This lid closes the right drive wheel's well. Datum: robot centre on the floor, x right, y ahead, z up.

- Well: x 103.5 to 149.7, y −38.8 to 73.7, rim at z 35; ahead of y 48 it ends at x 147.5. Screw bosses, same height, at (98.5, −22), (154.5, 30), (112, 78).
- Wheel: 70 x 18, centre (116, 0, 35).
- Its arm pivots at y 55.8, z 35, in bores 28.5 across (x 100 to 108) and 8.3 (x 143 to 151.3). The chassis has the lower halves, you have the upper.
- The arm must stop with its top at z 56.5, and after 22° of drop. Its lever, 3 x 7, stands up at x 141 from the pivot.
- A spring pulls forward with 8.5 N, always, from (141, −31, 71).
- Two microswitches lie at (134, 65) and (136, 34.7), z 58.5, holes 6.5 apart along x.
- Deck at z 80.

60,000 a year.

The housing is a 2 mm ABS shell that stands on the well's rim, moulded upward. Its roof's underside is at 56.5, so the roof itself is the arm's upper stop. Over the tyre it rises into an arch of 37.3 inside radius, 2.3 clear of the tread.

The upper halves of both pivot bores are cut into its sides, so screwing it down captures the arm with no pivot pins. The lever passes a slot 4.4 wide, whose rear end stops the drop at 22°.

The spring's post is the part that worries me, since its load never lets go. At its root 8.5 N x 12.5 mm on a hollow section about 6.2 across gives 4.6 MPa. A rib 52 long runs from it along the line of pull, so that it leans less with time.

Each switch gets a peg and a screw hole on the roof. Three ears, 2.5 thick, take the screws.

The model, in FreeCAD:

```python
"""Right wheel housing."""

import math
import FreeCAD as App
import Part
from FreeCAD import Vector

WALL = 2.5
THIN = 2
DRAFT = 0.75
BOSS = 6
PILOT = 2.3
CLEAR = 3.3
SMALL_BOSS = 4.8
INNER_R, OUTER_R, ROOT_R, SMALL_R = THIN / 2, 1.5 * THIN, 0.8, 0.6  # inside and outside of a corner between walls; roots of ribs and bosses, and of small ones
BUMP_SWITCH = (134, 65)
SWITCH_PITCH = 6.5
SWITCH_PEG = 1.9
SWITCH_PILOT = 1.6
PINION, FIRST_WHEEL, FIRST_PINION = (0.5, 12, 0.3), (0.5, 48, -0.3), (0.6, 12, 0.3)
SECOND_WHEEL, SECOND_PINION, AXLE_GEAR = (0.6, 48, -0.3), (0.8, 12, 0.3), (0.8, 45, -0.3)
CASE_H = 16


def centres(a, b):
    return a[0] * (a[1] + b[1]) / 2


def polar(r, angle, x=0, y=0):
    return Vector(x + r * math.cos(math.radians(angle)), y + r * math.sin(math.radians(angle)), 0)


FIRST_X = centres(PINION, FIRST_WHEEL)
SECOND_X = FIRST_X + centres(FIRST_PINION, SECOND_WHEEL)
TYRE_D = 70
ARM_X, ARM_L, AXLE_Z, DROP = 126.5, SECOND_X + centres(SECOND_PINION, AXLE_GEAR), TYRE_D / 2, 22
LEVER_L, LEVER_W, LEVER_T, SLEEVE_D, STUB_D = 36, 7, 3, 28.4, 8
LEVER_X, ANCHOR_Y, HOOD_ROOF = ARM_X + CASE_H - LEVER_T / 2, -31, AXLE_Z + 21.5
HOOD_SCREWS, DROP_SWITCH = ((98.5, -22), (154.5, 30), (112, 78)), (136, 34.7)


def path(bends):
    """A closed outline of arcs (start, middle, end), joined by lines."""
    edges = []
    for bend, after in zip(bends, bends[1:] + bends[:1]):
        edges += [Part.Arc(*bend).toShape(), Part.makeLine(bend[2], after[0])]
    return Part.Wire(edges)


def outline(points, z, inset=0):
    """A polygon of anticlockwise corners (x, y, radius) at height z, with its sides moved inwards."""
    bends = []
    for a, (x, y, r), b in zip(points[-1:] + points[:-1], points, points[1:] + points[:1]):
        u = Vector(x - a[0], y - a[1], 0).normalize()
        v = Vector(b[0] - x, b[1] - y, 0).normalize()
        half = u.getAngle(v) / 2
        corner = Vector(x, y, z) + Vector(-u.y - v.y, u.x + v.x, 0) * (inset / (1 + u.dot(v)))
        r += -inset if u.cross(v).z > 0 else inset
        reach = r * math.tan(half)
        middle_point = corner + (v - u).normalize() * (r / math.cos(half) - r)
        bends.append((corner - u * reach, middle_point, corner + v * reach))
    return path(bends)


def belt(circles, inset=0):
    """The outline round circles (x, y, r) that are listed anticlockwise."""
    ring = [(x, y, r - inset) for x, y, r in circles]
    normals = [math.degrees(math.atan2(b[1] - a[1], b[0] - a[0]) - math.acos((a[2] - b[2]) / math.dist(a[:2], b[:2]))) for a, b in zip(ring, ring[1:] + ring[:1])]
    bends = []
    for (x, y, r), a, b in zip(ring, normals[-1:] + normals, normals):
        bends.append((polar(r, a, x, y), polar(r, a + (b - a) % 360 / 2, x, y), polar(r, b, x, y)))
    return path(bends)


def plate(wire, z0, z1):
    return Part.Face(wire).translated(Vector(0, 0, z0)).extrude(Vector(0, 0, z1 - z0))


def bar(points, along):
    """A polygon, extruded."""
    return Part.Face(Part.makePolygon(points + points[:1])).extrude(along)


def pin(x, y, z0, z1, d):
    return Part.makeCylinder(d / 2, abs(z1 - z0), Vector(x, y, min(z0, z1)))


def post(x, y, root, tip, d, draft=DRAFT):
    """A drafted round post, d across at its tip."""
    high = abs(tip - root)
    return Part.makeCone(d / 2 + high * math.tan(math.radians(draft)), d / 2, high, Vector(x, y, root), Vector(0, 0, 1 if tip > root else -1))


def along_x(solid):
    """Lays a solid drawn as (y, z, x) into the body's frame."""
    return solid.transformed(App.Placement(Vector(0, 0, 0), App.Rotation(Vector(1, 1, 1), 120)).toMatrix())


def middle(edge):
    return edge.valueAt((edge.FirstParameter + edge.LastParameter) / 2)


def blend(piece, radius, *solids):
    """Adds features, and rounds the inside corners where they meet the piece."""
    joined = piece.multiFuse(list(solids)).removeSplitter().Solids[0]
    old = Part.Compound([edge for s in (piece, *solids) for edge in s.Edges])
    roots = [edge for edge in joined.Edges if Part.Vertex(middle(edge)).distToShape(old)[0] > 0.001]
    return joined.makeFillet(radius, roots).Solids[0]


def corners(solid, inside=False):
    """The sharp outside edges of a solid, or the inside ones."""
    found = []
    for edge in solid.Edges:
        sides = [face for face in solid.Faces if any(edge.isSame(e) for e in face.Edges)]
        if len(sides) < 2:
            continue
        p = middle(edge)
        a, b = [face.normalAt(*face.Surface.parameter(p)) for face in sides[:2]]
        # a step out of one face and into the other stays in the material only at an inside corner
        if a.getAngle(b) > math.radians(5) and solid.isInside(p + (a - b) * 0.01, 1e-6, False) == inside:
            found.append(edge)
    return found


def rounded(solid, radius, open_at):
    """A body with its outside edges rounded, but for those at the level where the piece is open."""
    return solid.makeFillet(radius, [edge for edge in corners(solid) if abs(middle(edge).z - open_at) > 0.01]).Solids[0]


def well_plan(inset=0):
    k, r = inset, 4 - inset
    return [(103.5 + k, -38.8 + k, r), (149.7 - k, -38.8 + k, r), (149.7 - k, 44 - k / 4, r + 1), (147.5 - k, 48 - k / 4, r + 1 + 2 * k), (147.5 - k, 73.7 - k, 6.5 - 1.5 * k), (103.5 + k, 73.7 - k, r - 0.6)]


def pivot_seats():
    """The bores in which an arm's sleeve and stub turn, half in the chassis and half in the hood."""
    return [along_x(pin(ARM_L, AXLE_Z, 100, 108, SLEEVE_D + 0.1)), along_x(pin(ARM_L, AXLE_Z, 143, 151.3, STUB_D + 0.3))]


def hood_body(inset=0):
    k, low, roof = inset, AXLE_Z - bool(inset), HOOD_ROOF + THIN - inset
    lean_in = (80 - low) * math.tan(math.radians(0.5))
    box = Part.makeLoft([outline(well_plan(k), low), outline(well_plan(k), 80, lean_in)], True, True)
    arch = belt(((0, AXLE_Z, 39.3), (ARM_L - 3, AXLE_Z, 21)), k)
    side = bar([Vector(90, -50, low), Vector(90, -50, 80), Vector(128.3 - k - lean_in, -50, 80), Vector(128.3 - k, -50, low)], Vector(0, 130, 0))
    fender = along_x(plate(arch, 90, 140)).common(side)
    slab = Part.makeBox(70, 130, roof - low, Vector(90, -50, low))
    body = box.common(slab.fuse(fender).removeSplitter()).removeSplitter().Solids[0]
    body = body.makeFillet(INNER_R + k, corners(body, True)).Solids[0]
    return rounded(body, OUTER_R - k, low)


top, lean = HOOD_ROOF + THIN, math.radians(DROP)
stop = ARM_L - (top - AXLE_Z) * math.tan(lean) - LEVER_W / 2 / math.cos(lean)
switches = (BUMP_SWITCH, DROP_SWITCH)

hood = hood_body()
hood = blend(hood, ROOT_R, *(plate(belt(((ex, ey, 4), (ex + (126 - ex) / 5, ey + (30 - ey) / 9, 4.5))), AXLE_Z, AXLE_Z + WALL) for ex, ey in HOOD_SCREWS))
hood = hood.cut(hood_body(THIN)).removeSplitter().Solids[0]
hood = blend(hood, INNER_R, post(LEVER_X, ANCHOR_Y, top - 1, AXLE_Z + LEVER_L - 3.6, BOSS), *(post(x - SWITCH_PITCH / 2, y, top - 1, HOOD_ROOF - 2.4, SMALL_BOSS) for x, y in switches))
hood = hood.multiFuse([post(x + SWITCH_PITCH / 2, y, top, top + 3, SWITCH_PEG) for x, y in switches]).removeSplitter().Solids[0]

gusset = bar([Vector(LEVER_X - 2, y, z) for y, z in ((ANCHOR_Y, top - 1), (ANCHOR_Y + 52, top - 1), (ANCHOR_Y + 50, top + 1.2), (ANCHOR_Y + 5, top + 7.5), (ANCHOR_Y, top + 7.5))], Vector(4, 0, 0))
tip_w = 1.4 / 2
root_w = tip_w + 9 * math.tan(math.radians(DRAFT))
rib = bar([Vector(LEVER_X - root_w, -50, top - 1), Vector(LEVER_X - tip_w, -50, top + 8), Vector(LEVER_X + tip_w, -50, top + 8), Vector(LEVER_X + root_w, -50, top - 1)], Vector(0, 100, 0))
hood = blend(hood, SMALL_R, gusset.common(rib).Solids[0])

slot = Part.makeBox(4.4, ARM_L + LEVER_W / 2 + 1 - stop, THIN + 2, Vector(LEVER_X - 2.2, stop, HOOD_ROOF - 1))
hood = hood.cut([*pivot_seats(), slot, *(pin(ex, ey, 30, 40, CLEAR + 0.3) for ex, ey in HOOD_SCREWS),
    pin(LEVER_X, ANCHOR_Y, top, 80, PILOT), *(pin(x - SWITCH_PITCH / 2, y, 50, top + 1, SWITCH_PILOT) for x, y in switches)])

result = hood.removeSplitter()
Part.show(result)
```
